- The spinning striker of a 150 g fighting robot: 17,000 rpm, strike at least 40 mm wide, 12 g at most without teeth.
- Datum: spin axis, with y = 0 midway between two walls at y = ±32. A rear wall stands 24.5 mm from the axis.
- Teeth: heads of M3 socket screws, 5.5 × 3 mm.
- Drive end: 16 mm flange facing y = 15, with a 5 mm stud reaching y = 4 and two screw heads, 3.8 × 2 mm, 12 mm apart. An 11 mm nut clamps from the other side.
- Motor behind the flange: 26 mm across, turning with the bar. Its fixed base, 27 mm across, starts at y = 28.
- Other end: 5 × 13 × 4 mm bearing, outer face at y = −29.7.
- A 2 mm square locking pin enters the y = +28 plane by 3 mm, 16 mm out and 2.5 mm off the bar's centre plane.
- Dead-stop blow: about 1,100 N; replaceable after one.
- 5 a year.

Nylon powder printing suits five odd-shaped bars a year, and at about 10 g PA12 keeps to the mass limit. The bearing seat (12.95 mm, a press fit) is then bored and the stud hole (5.05 mm) reamed in one set-up, so they line up.

Two beams carry five teeth each at 10.5 mm pitch: a 47.5 mm strike, with the rows balancing each other. Tips run at 21.5 mm radius. A tooth pulls outward with about 50 N at speed. Eight screws form their thread in 8 mm of beam and boss.

Beside the motor the arms clear it by 0.6 mm and are only 4.9 mm thick, so those two teeth are bolted to sunk nuts. The pockets are 1.8 mm deep, because a standard M3 thin nut can be that thick: from a 1.5 mm pocket it would stand 0.3 mm out of the arm and leave only 0.3 mm to the motor. Under each bolt's head 3.1 mm of nylon remains. Gussets tie the arms to the drive cheek, whose 4.3 mm pockets take the driving screw heads. Each beam has a lock hole in its motor end, so the bar locks either way up.

An end tooth is estimated to bend the bar at 450 N: it is a wear part.

CAD program (CadQuery, mm):

```python
"""Beater bar."""

import math

import cadquery as cq

INNER_Y = 32
SNUG = 0.15  # play on each side of a bought part in a printed pocket
M3_PITCH = 0.5
M3_CLEAR = 3.2
M3_PILOT = 2.55
M3_NUT = 5.5
THIN_NUT_T = 1.8  # a standard M3 thin nut at its thickest
LEAD_IN = 0.3
BAR_END, BAR_R, BAR_T, BEAM_R, BAR_BREAK = 28, 18.5, 11, 12, 0.5
TEETH, TOOTH_PITCH = 5, 10.5
CHEEK_Y, CHEEK_T = 11, 4
TOOTH_L, TOOTH_BOSS, BOLTED_TOOTH_L = 8, 6, 5
NEAR_BLEND, FAR_BLEND, BELL_ROOM, ARM_GUSSET = 3, 2, 13.6, 3.4
SCREWED, BOLTED, NUT_SEAT = range(TEETH - 1), [TEETH - 1], BAR_R - BELL_ROOM - THIN_NUT_T
DOG_POCKET, DOG_DEPTH = 4.3, 2.4
BEARING_BORE = 5
BEARING_D = 13
BEARING_W = 4
BEARING_SHOULDER = 11
BEARING_BOSS = 17
BEARING_SEAT = BEARING_D - 0.05  # bored, for a press fit in nylon
STUB_FLANGE = 1.5
STUB_COLLAR = 0.3
STUB_FLOAT = 0.5
BEARING_Y = INNER_Y - STUB_FLANGE - STUB_COLLAR - STUB_FLOAT
LOCK_AT = (16, -2.5)
LOCK_DEPTH = 3
LOCK_HOLE = 3
DOG_PITCH = 12
STUD_D = 5
STUD_SEAT = STUD_D + 0.05  # reamed in the same set-up as the bearing's seat


def across(y):
    """The workplane at y, with x and z as its axes; its normal points to -y."""
    return cq.Workplane("XZ", origin=(0, y, 0))


def tooth_places(teeth):
    """The given teeth of one row, counted from the bearing end, as points on a YZ workplane"""
    return [((k - (TEETH - 1) / 2) * TOOTH_PITCH, 0) for k in teeth]


far, near = CHEEK_Y + CHEEK_T, CHEEK_T - BAR_END
window = (
    cq.Workplane("XY")
    .box(2 * BEAM_R, CHEEK_Y - near, 2 * BAR_T)
    .translate((0, (near + CHEEK_Y) / 2, 0))
    .edges("|Z and <Y")
    .fillet(NEAR_BLEND)
    .edges("|Z and >Y")
    .fillet(FAR_BLEND)
)
part = (
    cq.Workplane("XY")
    .box(2 * BAR_R, 2 * BAR_END, BAR_T)
    .edges("|Z")
    .chamfer(2 * BAR_BREAK)
    .edges("(<X or >X) and |Y")
    .chamfer(BAR_BREAK)
    .cut(window)
)

# The two arms wrap round the bell and grow out of the cheek on gussets
bell = (
    cq.Workplane("XY")
    .polyline([
        (0, far),
        (BELL_ROOM - ARM_GUSSET, far),
        (BELL_ROOM, far + ARM_GUSSET),
        (BELL_ROOM, BAR_END - BAR_BREAK),
        (BELL_ROOM + BAR_BREAK, BAR_END),
        (0, BAR_END),
    ])
    .close()
    .revolve(360, (0, 0, 0), (0, 1, 0))
)
part = part.cut(bell)

# Teeth form their own tight thread through beam and boss; those beside the bell are bolted to a sunk nut
for way in (-1, 1):  # the second row balances the first
    side = cq.Workplane("YZ", origin=(way * BAR_R, 0, 0))
    seat = cq.Workplane("YZ", origin=(way * (BAR_R - NUT_SEAT), 0, 0))
    bosses = side.pushPoints(tooth_places(SCREWED)).circle(TOOTH_BOSS / 2).extrude(-way * TOOTH_L)
    pilots = side.pushPoints(tooth_places(SCREWED)).circle(M3_PILOT / 2).extrude(-way * (TOOTH_L + 2 * M3_PITCH))
    bolts = side.pushPoints(tooth_places(BOLTED)).circle(M3_CLEAR / 2).extrude(-way * BOLTED_TOOTH_L)
    nuts = (
        seat.pushPoints(tooth_places(BOLTED))
        .polygon(6, (M3_NUT + 2 * SNUG) / math.cos(math.pi / 6))
        .extrude(-way * 2 * THIN_NUT_T)
    )
    part = part.union(bosses).cut(pilots).cut(bolts).cut(nuts)

# Stud hole, pockets for the screw heads that drive the bar, and the lock's holes
part = (
    part.copyWorkplane(cq.Workplane("ZX", origin=(0, far, 0)))
    .cskHole(STUD_SEAT, STUD_SEAT + 2 * LEAD_IN, 90, CHEEK_T)
    .pushPoints([(0, -DOG_PITCH / 2), (0, DOG_PITCH / 2)])
    .hole(DOG_POCKET, DOG_DEPTH)
)
part = part.cut(
    across(BAR_END)
    .pushPoints([LOCK_AT, (-LOCK_AT[0], -LOCK_AT[1])])
    .circle(LOCK_HOLE / 2)
    .extrude(LOCK_DEPTH)
)

# The boss brings the 695 bearing close to the wall at y = -32; it tapers into the beams, and a web closes it behind the bearing
web = (
    across(-BAR_END)
    .polyline([
        (-BEAM_R, -BAR_T / 2),
        (0, -BEARING_BOSS / 2 - BAR_BREAK),
        (BEAM_R, -BAR_T / 2),
        (BEAM_R, BAR_T / 2),
        (0, BEARING_BOSS / 2 + BAR_BREAK),
        (-BEAM_R, BAR_T / 2),
    ])
    .close()
    .extrude(-CHEEK_T)
)
boss = across(-BEARING_Y).circle(BEARING_BOSS / 2).extrude(-(BEARING_Y + near))
part = (
    part.union(web)
    .union(boss)
    .copyWorkplane(across(-BEARING_Y))
    .cskHole(BEARING_SEAT, BEARING_D + 2 * LEAD_IN, 90, BEARING_W)
    .copyWorkplane(across(-BEARING_Y))
    .cboreHole(BEARING_BORE + 2 * STUB_FLOAT, BEARING_SHOULDER, BEARING_W + STUB_COLLAR, BEARING_Y + near)
)

result = part
```
